The deck of our rescue float has a round service opening, closed by a screwed hatch. The deck skin is formed ASA, about 2 mm thick, too soft to hold screws or to keep a gasket evenly pressed. Design what stiffens it from below and receives the screws.

Datum: the opening's axis and the skin's underside.

- Opening: 164 mm in diameter; batteries pass through, so nothing may stand inside it.
- Hatch screws: six M4 on a 184 mm circle, the first at 45 degrees from the bow, evenly spaced.
- Gasket: foam, on top of the skin from 164 to 175 mm diameter, squeezed from 3 to 2 mm.
- Room below the deck: to 110 mm radius, where two beams pass.

The hull is sealed to IP67, and water at 1 m depth presses the hatch down with about 240 N. No water may pass along a screw. The hatch comes off at every battery change. Salt air. One per craft, 100 a year.

The gasket seals only if the skin under it stays flat between screws that are 92 mm apart. I use a ring of 3 mm 6061-T6, laser-cut and bonded under the skin. Its bore is the opening's 164 mm. Its band is 7 mm wide, out to 178 mm, so it backs the whole width of the gasket.

The screws lie outside that band. Instead of widening the ring all round, I add six round ears of 7 mm radius on the screw circle, blended in with 3 mm fillets. The outermost point is 99 mm from the axis, clear of the beams.

Threads cut in 3 mm of aluminium would wear with every battery change and would be open at the bottom. Each ear therefore has a 5.4 mm hole for a stainless clinch nut with a closed end, and 4.3 mm of metal remains round it.

The closed end stops water in the thread, but not between nut and ring. The screws stand outside the gasket, so water reaches the nuts, and a clinched joint alone isn't reliably watertight. Each nut is pressed in from below and then gets a bead of sealant all round, where its body meets the ring.

The model, in OpenSCAD:

```openscad
// Hatch ring. Its lower face is at z = 0, and its upper face, z = 3, is bonded to the skin's underside. The bow is +x, port is +y.

$fn = 96;

HATCH_SCREW_R = 92;
OPENING_R = 82;
HATCH_RING_T = 3;
CLINCH_D = 5.4;

RIM_W = 7;
LUG_R = 7;
FILLET_R = 3;
RIM_FN = 360;

module ring(r, count, start = 0) {
    for (k = [0 : count - 1])
        rotate(start + 360 * k / count)
            translate([r, 0])
                children();
}

module hatch_spots() {
    ring(HATCH_SCREW_R, 6, 45) children();
}

module outline() {
    difference() {
        // Fillets where the lugs meet the rim
        offset(r = -FILLET_R) offset(delta = FILLET_R)
            union() {
                circle(OPENING_R + RIM_W, $fn = RIM_FN);
                hatch_spots() circle(LUG_R);
            }
        circle(OPENING_R, $fn = RIM_FN);
        hatch_spots() circle(d = CLINCH_D);
    }
}

linear_extrude(HATCH_RING_T) outline();
```
